This is the bottle side of a small sterile air filter. Measured from the membrane's mid-plane, the membrane is a porous disc 25 mm across and 0.2 mm thick. An upper half enters with a 25.1 mm spigot, must stop 0.8 mm above the plane, and pinches the disc on a 23 mm circle. A plastic ring is later moulded round both halves and grips their rims, 27.6 mm across, down to 1.8 mm below the plane, where it reaches in under the rim to an eye 23.5 mm across. Below, the piece plugs into soft tube of 3.2 mm bore and must also fit ISO 80369-7 luer sockets on a leak tester. Air pushes either way at 0.3 bar, about 12 N on the disc. The run is 20,000 a year.

The disc cannot carry 12 N by itself, so the floor beneath it is ribbed. Ring and cross channels 1.2 mm wide and 0.6 mm deep lead air to a 6.6 mm wide pocket at the centre, and the 0.6 mm ribs between them hold the disc. Over the pocket it can sag by 0.6 mm before it meets the floor round the bore. The channels stop at 21 mm diameter. That leaves a flat, unbroken seat under the 23 mm pinch circle.

The seat is 25.3 mm wide, so the disc drops in without a fold. The rim round it ends 0.8 mm above the mid-plane and is the hard stop for the upper half.

The outlet is a luer cone, 3.95 mm at the tip with 6% taper over 8.8 mm. It fits the tester, and it stretches the soft tube by 23% at the tip and more toward the shoulder. The bore through it widens from 2.2 mm at the floor under the disc to 2.5 mm at the tip.

I mould it in PP so that a PP ring can fuse to the rim. All ribs lie along the pull.

The part in CadQuery (millimetres):

```python
"""Filter base."""

import cadquery as cq

FILTER_EYE = 23.5
STEM_D = 5.8
STEM_Z = 5.2
LUER_TAPER = 0.06
LUER_TIP = 3.95
LUER_L = 8.8
HALF_D, HALF_T, STEM_BORE = 27.6, 1.8, 2.2
DISC_T = 0.2
SEAT_D = 25.3
JOINT_Z = 0.8
CHANNELS, CHANNEL_W, CHANNEL_H, CHANNEL_PITCH = 5, 1.2, 0.6, 1.8


def revolved(*points):
    """An outline of (radius, z) or (radius, z, corner radius), revolved about Z."""
    corners = [p[:2] for p in points]
    outline = cq.Sketch().polygon(corners + corners[:1])
    for r, z, corner in (p for p in points if len(p) == 3):
        outline = outline.reset().vertices(cq.NearestToPointSelector((r, z, 0))).fillet(corner)
    return cq.Workplane("XZ").placeSketch(outline.reset()).revolve(360, (0, 0, 0), (0, 1, 0))


def channels(z):
    """Ring and cross channels beside the membrane; the ribs between them carry it."""
    plane = cq.Workplane("XY", origin=(0, 0, z))
    room = plane.circle(1.5 * CHANNEL_PITCH).extrude(-CHANNEL_H)
    for k in range(CHANNELS, 0, -1):
        room = room.union(
            plane.circle((k + 0.5) * CHANNEL_PITCH + CHANNEL_W / 2)
            .circle((k + 0.5) * CHANNEL_PITCH - CHANNEL_W / 2)
            .extrude(-CHANNEL_H)
        )
    length = (2 * CHANNELS + 1) * CHANNEL_PITCH
    room = room.union(plane.rect(length, CHANNEL_W).extrude(-CHANNEL_H))
    return room.union(plane.rect(CHANNEL_W, length).extrude(-CHANNEL_H))


tip, seat = -STEM_Z - LUER_L, -DISC_T / 2
base = revolved((STEM_BORE / 2, seat), (SEAT_D / 2, seat), (SEAT_D / 2, JOINT_Z), (HALF_D / 2, JOINT_Z), (HALF_D / 2, -HALF_T),
                (FILTER_EYE / 2 - 1, -HALF_T), (STEM_D / 2, -HALF_T - 0.3, 0.6), (STEM_D / 2 - 0.1, -STEM_Z, 0.3),
                ((LUER_TIP + LUER_TAPER * LUER_L) / 2, -STEM_Z), (LUER_TIP / 2, tip), (STEM_BORE / 2 + 0.15, tip))

result = base.cut(channels(seat))
```
